Datum: bench, rack centre; x lengthwise.
- Holds 96 polypropylene PCR tubes upright, 8 × 12 at 9.00 mm.
- Tube: 21 mm long, 6.0 mm shoulder, 17° cone over the lowest 11 mm. Stands 8 mm proud; frees with 2 N after a 30 N push.
- Plate skirt: 123.2 × 80.9 mm inside, 127.76 × 85.48 mm outside, reaching 1 mm below the tube tips.
- Loose lid: stops land at height 25.5 mm, at x = 0, ±36 on the long sides and y = ±24 on the short. Skirt 143.8 × 104.3 mm inside at height 22.5 mm, leaning in 1.5°.
- An identical rack stacks on top, 3 mm clear of the tube rims, or on the lid between corner lugs 140.8 × 101.3 mm inside.
- Finger room under the long sides: 18 mm high.
- 50 N at the middle: 1 mm sag.
- −80 to +121 °C, bleach, ethanol.
- 200,000 a year.

A full 17° cone would lock on a polypropylene tube, since friction of about 0.25 exceeds tan 8.5° = 0.15. Each well therefore bears on three 2 mm lands, and a floor 0.1 mm below the tip takes the cap push. The tube stands 9 mm proud.

At this volume it is one injection moulding in medical polypropylene, which stands 121 °C and the cleaners. The deck is 1.6 mm thick, with 0.8 mm sleeves tied by webs 7 mm deep for stiffness. Sag is estimated at 0.9 mm and must be tested.

The deck is 80.2 mm wide at its foot, so the plate's skirt passes into a channel 13.4 mm deep. The low rim carries the lid's stops, and taller corner guards lead its skirt.

The legs are inset 1.7 mm to enter the guards of a rack below. Corner seats hold them up, leaving 3.6 mm over the tube rims. Arches leave 20 mm for fingers.

Guards narrow upwards and legs downwards from a parting at the rim's lower edge, so the mould needs no slides.

The model, in CadQuery:

```python
"""Base."""

import cadquery as cq
import math

WALL = 1.6
DRAFT = 1
RIB_DRAFT = 0.5  # on ribs, webs, legs and the polished deck walls
EDGE_RADIUS, ROOT_RADIUS, RIB_ROOT = 0.4, 0.6, 0.4
COLUMNS, ROWS, PITCH = 12, 8, 9
TUBE, TUBE_CONE, TUBE_TAPER = 6, 11, 8.5
MOUTH, LIP, LEAD_IN = 6.2, 6.8, 0.5
SHOULDER_DEPTH = 1  # the mouth guides the tube's straight part, which stands 9 above the deck
LANDS, LAND_FROM, LAND_TO, RELIEF = 3, 3, 5, 0.15  # the tube's cone bears on these flats only
TIP_GAP, WELL_DRAIN = 0.1, 2  # a pierced floor stops the tip when the cap is pressed shut
WELL_DEPTH = SHOULDER_DEPTH + TUBE_CONE + TIP_GAP
SLEEVE_WALL, WEB_THICK, WEB_DEPTH = 0.8, 0.9, 7  # webs from sleeve to sleeve and to the deck walls
DECK_LENGTH, DECK_WIDTH, DECK_TOP, DECK_CORNER = 122, 80, 35, 2.5
KEY_CHAMFER = 5.5  # marks the corner at well H12
GATE_SPACING, DIMPLE, DIMPLE_DEPTH, GATE, PIP_HEIGHT = 54, 3.5, 0.6, 1.4, 0.2
LENGTH, WIDTH, CORNER = 143, 103.5, 4.5
RIM_BOTTOM, RIM_TOP, GUARD_TOP = 20, 25.5, 34
GUARD_LENGTH, GUARD_SLOPE, GUARD_BLEND = 17.5, 20, 4
RIM_EDGE = 0.2  # leaves a land of 1 mm for the lid's ribs
CHANNEL_FLOOR = RIM_BOTTOM + WALL
SEAT_THICK, SEAT_REACH, SEAT_FROM_END, SEAT_TOP = 1, 4, 6.5, RIM_TOP  # stacking seats
DRAINS, DRAIN_PITCH, DRAIN_SPAN, DRAIN_LENGTH, DRAIN_WIDTH = 4, 38, 91, 8, 3.5  # in each long channel
LEG_INSET, LEG_WALL = 1.7, 1.7
ARCH_RADIUS, ARCH_FROM_END, SHOULDER_RADIUS, TOE_RADIUS = 15, 25.5, 5.5, 2.5


def run_out(height, angle):
    """How far a face at this angle to the vertical moves sideways over a height."""
    return height * math.tan(math.radians(angle))


def outline(inset=0):
    """The rounded outline of the rim, or a line inside it."""
    return (
        cq.Sketch()
        .rect(LENGTH - 2 * inset, WIDTH - 2 * inset)
        .vertices()
        .fillet(CORNER - inset)
    )


def drafted_wall(inset, thick, height, angle):
    """A wall that rises from the parting line, or hangs from it, and thins away from it."""
    room_inset = inset + thick - run_out(abs(height), angle)
    outside = (
        cq.Workplane(origin=(0, 0, RIM_BOTTOM))
        .placeSketch(outline(inset))
        .extrude(height, taper=angle)
    )
    room = (
        cq.Workplane(origin=(0, 0, RIM_BOTTOM + height))
        .placeSketch(outline(room_inset))
        .extrude(-height, taper=angle)
    )
    return outside.cut(room)


def deck_outline(inset=0):
    """The outline of the deck at the parting line, or a line inside it."""
    spread = 2 * run_out(DECK_TOP - RIM_BOTTOM, RIB_DRAFT)
    return (
        cq.Sketch()
        .rect(DECK_LENGTH + spread - 2 * inset, DECK_WIDTH + spread - 2 * inset)
        .vertices("not >(1,-1,0)")
        .fillet(DECK_CORNER - inset)
        .reset()
        .vertices(">(1,-1,0)")
        .chamfer(KEY_CHAMFER - (2 - math.sqrt(2)) * inset)
    )


def at_height(z, inset=-WALL):
    """Selects the edges that lie level at z, within a line at this inset from the rim."""
    x, y = LENGTH / 2 - inset, WIDTH / 2 - inset
    return cq.selectors.BoxSelector((-x, -y, z - 0.05), (x, y, z + 0.05), boundingbox=True)


def on_tube(depth, beyond=0):
    """Radius and height of a seated tube's cone at a depth below the deck, or of a point beyond it."""
    return TUBE / 2 - run_out(depth - SHOULDER_DEPTH, TUBE_TAPER) + beyond, DECK_TOP - depth


def cone(low_radius, high_radius, bottom, top):
    """An upright cone on the Z axis."""
    return cq.Solid.makeCone(low_radius, high_radius, top - bottom, cq.Vector(0, 0, bottom))


def at_each(spots, shape):
    """A copy of the shape at each of the spots."""
    return spots.eachpoint(lambda place: shape.moved(place), True)


def one_well():
    """The room in a well: a lead-in, a short bore, a cone with three lands, and a drain."""
    bore_depth = SHOULDER_DEPTH + (RELIEF - (MOUTH - TUBE) / 2) / run_out(1, TUBE_TAPER)
    floor = DECK_TOP - WELL_DEPTH
    well = (
        cq.Workplane("XZ")
        .polyline([
            (0, DECK_TOP), (LIP / 2, DECK_TOP), (MOUTH / 2, DECK_TOP - LEAD_IN),
            on_tube(bore_depth, RELIEF), on_tube(WELL_DEPTH, RELIEF), (WELL_DRAIN / 2, floor),
            (WELL_DRAIN / 2, floor - SLEEVE_WALL), (0, floor - SLEEVE_WALL),
        ])
        .close()
        .revolve(360, (0, 0, 0), (0, 1, 0))
    )
    # Each land lies on the tube's cone, with a ramp above it and a drafted run-out below
    ramp = LAND_TO - LAND_FROM
    radius, height = on_tube(LAND_TO)
    flat = (
        cq.Workplane("YZ", origin=(-MOUTH / 4, 0, 0))
        .polyline([
            on_tube(LAND_FROM), (radius, height), (radius - run_out(ramp, DRAFT), height - ramp),
            on_tube(LAND_FROM - ramp, LEAD_IN),
        ])
        .close()
        .extrude(MOUTH / 2)
    )
    for land in range(LANDS):
        well = well.cut(flat.rotate((0, 0, 0), (0, 0, 1), 180 + 360 * land / LANDS))
    return well.val()


sides = (("XZ", LENGTH), ("YZ", WIDTH))
ceiling = DECK_TOP - WALL

# Skirt, from which the legs are cut
base = drafted_wall(LEG_INSET, LEG_WALL, -RIM_BOTTOM, RIB_DRAFT)

# Channel floor, which joins legs, rim and deck
base = base.union(
    cq.Workplane(origin=(0, 0, RIM_BOTTOM)).placeSketch(outline(WALL / 2)).extrude(WALL)
)
base = base.edges(at_height(RIM_BOTTOM, LEG_INSET + LEG_WALL / 2)).fillet(ROOT_RADIUS)

# Legs: an arch through each side, from rounded toes up to the shoulders
for plane, side in sides:
    reach = side / 2 - ARCH_FROM_END
    rise = ARCH_RADIUS + SHOULDER_RADIUS - RIM_BOTTOM
    top = reach - math.sqrt(SHOULDER_RADIUS**2 - rise**2)
    arch = (
        cq.Workplane(plane)
        .workplane(offset=-LENGTH)
        .moveTo(-reach - ARCH_RADIUS, 0)
        .radiusArc((-reach, ARCH_RADIUS), ARCH_RADIUS)
        .radiusArc((-top, RIM_BOTTOM), -SHOULDER_RADIUS)
        .lineTo(top, RIM_BOTTOM)
        .radiusArc((reach, ARCH_RADIUS), -SHOULDER_RADIUS)
        .radiusArc((reach + ARCH_RADIUS, 0), ARCH_RADIUS)
        .close()
        .extrude(2 * LENGTH)
    )
    base = base.cut(arch)
base = base.edges(at_height(0)).filter(lambda edge: edge.Length() < WALL).fillet(TOE_RADIUS)

# Rim: a wall that is cut down between the corner guards
base = base.union(drafted_wall(0, WALL, GUARD_TOP - RIM_BOTTOM, DRAFT))
rise = GUARD_TOP - RIM_TOP
for plane, side in sides:
    low = side / 2 - GUARD_LENGTH
    high = low + run_out(rise, GUARD_SLOPE)
    gap = (
        cq.Workplane(plane)
        .workplane(offset=-LENGTH)
        .polyline([(-low, RIM_TOP), (low, RIM_TOP), (high, GUARD_TOP), (-high, GUARD_TOP)])
        .close()
        .extrude(2 * LENGTH)
    )
    base = base.cut(gap)
base = (
    base.edges(at_height(RIM_TOP) + at_height(GUARD_TOP))
    .filter(lambda edge: edge.Length() < WALL)
    .fillet(GUARD_BLEND)
)
base = base.edges(at_height(GUARD_TOP)).filter(lambda edge: edge.Length() > WALL).fillet(RIM_EDGE)

# Deck, cored out from below
parting = cq.Workplane(origin=(0, 0, RIM_BOTTOM))
base = base.union(
    parting.placeSketch(deck_outline()).extrude(DECK_TOP - RIM_BOTTOM, taper=RIB_DRAFT)
)
base = base.cut(
    parting.placeSketch(deck_outline(WALL)).extrude(ceiling - RIM_BOTTOM, taper=RIB_DRAFT)
)
for z, radius in ((CHANNEL_FLOOR, ROOT_RADIUS), (DECK_TOP, EDGE_RADIUS)):
    base = base.edges(at_height(z)).fillet(radius)

# A seat in each corner carries a rack above, so that its wells clear the caps below
seat_x = LENGTH / 2 - SEAT_FROM_END
base = base.union(
    cq.Workplane(origin=(0, 0, CHANNEL_FLOOR))
    .rarray(2 * seat_x, WIDTH - WALL - SEAT_REACH, 2, 2)
    .slot2D(SEAT_REACH, SEAT_THICK, 90)
    .extrude(SEAT_TOP - CHANNEL_FLOOR, taper=RIB_DRAFT)
)
base = (
    base.edges(at_height(CHANNEL_FLOOR))
    .filter(lambda edge: abs(abs(edge.Center().x) - seat_x) < SEAT_THICK)
    .fillet(RIB_ROOT)
)

# Drain slots in the channel floor, behind the long rims
base = base.cut(
    cq.Workplane(origin=(0, 0, CHANNEL_FLOOR))
    .rarray(DRAIN_PITCH, DRAIN_SPAN, DRAINS, 2)
    .slot2D(DRAIN_LENGTH, DRAIN_WIDTH)
    .extrude(-WALL, taper=DRAFT)
)

# Webs and sleeves under the deck, with eased roots
for plane, count, run in (("XZ", COLUMNS, DECK_WIDTH), ("YZ", ROWS, DECK_LENGTH)):
    webs = (
        cq.Sketch()
        .rarray(PITCH, 1, count, 1)
        .trapezoid(WEB_THICK, WEB_DEPTH, 90 - RIB_DRAFT, angle=180)
    )
    base = base.union(
        cq.Workplane(plane, origin=(0, 0, ceiling - WEB_DEPTH / 2))
        .workplane(offset=-(run - WALL) / 2)
        .placeSketch(webs)
        .extrude(run - WALL)
    )
(foot, bottom), (root, _) = (on_tube(depth, RELIEF + SLEEVE_WALL) for depth in (WELL_DEPTH + SLEEVE_WALL, WALL))
wells = cq.Workplane().rarray(PITCH, PITCH, COLUMNS, ROWS)
base = base.union(at_each(wells, cone(foot, root, bottom, ceiling)))
base = base.edges(at_height(ceiling)).chamfer(RIB_ROOT)
base = base.cut(at_each(wells, one_well()))

# Two gates: a pad below, and a dimple above with its pip
gates = cq.Workplane().rarray(GATE_SPACING, 1, 2, 1)
dimple_floor = DECK_TOP - DIMPLE_DEPTH
base = base.union(at_each(gates, cone(GATE / 2, DIMPLE / 2, ceiling - DIMPLE_DEPTH, ceiling)))
base = base.cut(at_each(gates, cone(DIMPLE / 2 - DIMPLE_DEPTH, DIMPLE / 2, dimple_floor, DECK_TOP)))
base = base.union(
    cq.Workplane(origin=(0, 0, dimple_floor))
    .rarray(GATE_SPACING, 1, 2, 1)
    .circle(GATE / 2)
    .extrude(PIP_HEIGHT)
)

result = base
```
